- First gear of a hand-cranked siren. It is driven by a pawl on its back, and runs on when the crank stops.
- Datum: shaft axis; z = 0 at the front face, rising backward.
- Shaft: 11.95 mm; a circlip and a ratchet leave 6.2 mm between them for the wheel.
- Mate: 12-tooth pinion, module 1, 20°, shifted +0.3, at 41.5 mm centres, longer than the wheel is wide.
- Two rivets with 5 mm tails at (17, 14.5) and (-8, 22) carry the pawl and its spring. Their closed ends, 7 mm wide and 1.2 mm high, must not stand out in front.
- The spring's 0.6 mm wire hooks in at (-20.2, 17.8).
- Load: 10 Nm at worst, which puts 760 N on the pawl's rivet. Speed 120 rpm.
- Greased, in a closed case. 10,000 a year.

Centres of 41.5 mm at module 1 allow 83 teeth in all, so the wheel has 71 and steps up 5.9 times. Its teeth are shifted by -0.3 to suit the pinion.

Teeth, bore and holes all run along one axis, so the wheel is pressed and sintered in steel, hardened, and impregnated with oil. The bore is ground to 12 mm and runs on the shaft with 0.05 mm of play.

At 10 Nm a tooth carries 283 N. On the 6 mm face, with a form factor of 0.4, that is about 120 MPa.

The front of the web is relieved by 1.5 mm, which sinks the 1.2 mm rivet ends below the face. The web that is left is 4.5 mm thick, and the pawl's rivet presses on it with 760 / (5 x 4.5) = 34 MPa. A 2 mm hole takes the spring's hook.

The model, in CadQuery:

```python
"""Main wheel."""

from math import acos, cos, degrees, pi, radians, sin, tan
import cadquery as cq

MODULE = 1
WHEEL_TEETH = 71
SHIFT = 0.3
BACKLASH = 0.1
WHEEL_W = 6
RELIEF = 1.5
WHEEL_BORE = 12
RATCHET_R = 14.5
PAWL_PIVOT = (17, RATCHET_R)
PIN_TAIL = 5
CLICK_WIRE = 0.6
CLICK_R = 4.2
CLICK_BEND = 1.2
CLICK_LEG = 11
CLICK_PIVOT = (-8, 22)
CLICK_HOLE = 2
CLICK_ENDS = [(CLICK_PIVOT[0] + side * (CLICK_LEG + CLICK_BEND), CLICK_PIVOT[1] - CLICK_R) for side in (-1, 1)]
CLICK_HOLES = [(x, y + (CLICK_HOLE - CLICK_WIRE) / 2) for x, y in CLICK_ENDS]


def polar(r, angle):
    return r * cos(radians(angle)), r * sin(radians(angle))


def lean(length, angle):
    return length * tan(radians(angle))


def gear(teeth, shift):
    """A 20 degree gear with rounded roots, and a tooth on +X; each involute is drawn as one arc"""
    pitch = MODULE * teeth / 2
    base, tip, root = pitch * cos(radians(20)), pitch + MODULE * (1 + shift), pitch - MODULE * (1.25 - shift)
    thick = MODULE * (pi / 2 + lean(2 * shift, 20)) - BACKLASH
    start = max(base, root + 0.25 * MODULE)

    def involute(r):
        return tan(acos(base / r)) - acos(base / r)

    flank = [(r, degrees(thick / pitch / 2 + involute(pitch) - involute(r))) for r in (start, (start + tip) / 2, tip)]
    (_, foot), (middle, half), (_, crest) = flank
    outline = cq.Workplane("XY").moveTo(*polar(start, -foot))
    for i in range(teeth):
        a = 360 * i / teeth
        outline = (
            outline
            .threePointArc(polar(middle, a - half), polar(tip, a - crest))
            .threePointArc(polar(tip, a), polar(tip, a + crest))
            .threePointArc(polar(middle, a + half), polar(start, a + foot))
            .threePointArc(polar(root, a + 180 / teeth), polar(start, a + 360 / teeth - foot))
        )
    return outline.close()


def wheel():
    """The toothed wheel before its holes are cut, its web relieved in front."""
    relief = (
        cq.Workplane("XZ")
        .polyline([(11, 0), (31, 0), (30.7, RELIEF), (11.3, RELIEF)])
        .close()
        .revolve(360, (0, 0), (0, 1))
    )
    return gear(WHEEL_TEETH, -SHIFT).extrude(WHEEL_W).cut(relief)


bore = WHEEL_BORE

result = (
    wheel()
    .faces(">Z")
    .workplane(origin=(0, 0, 0))
    .hole(bore)
    .pushPoints([PAWL_PIVOT, CLICK_PIVOT])
    .hole(PIN_TAIL + 0.1)
    .pushPoints([CLICK_HOLES[0]])
    .hole(CLICK_HOLE)
)
```
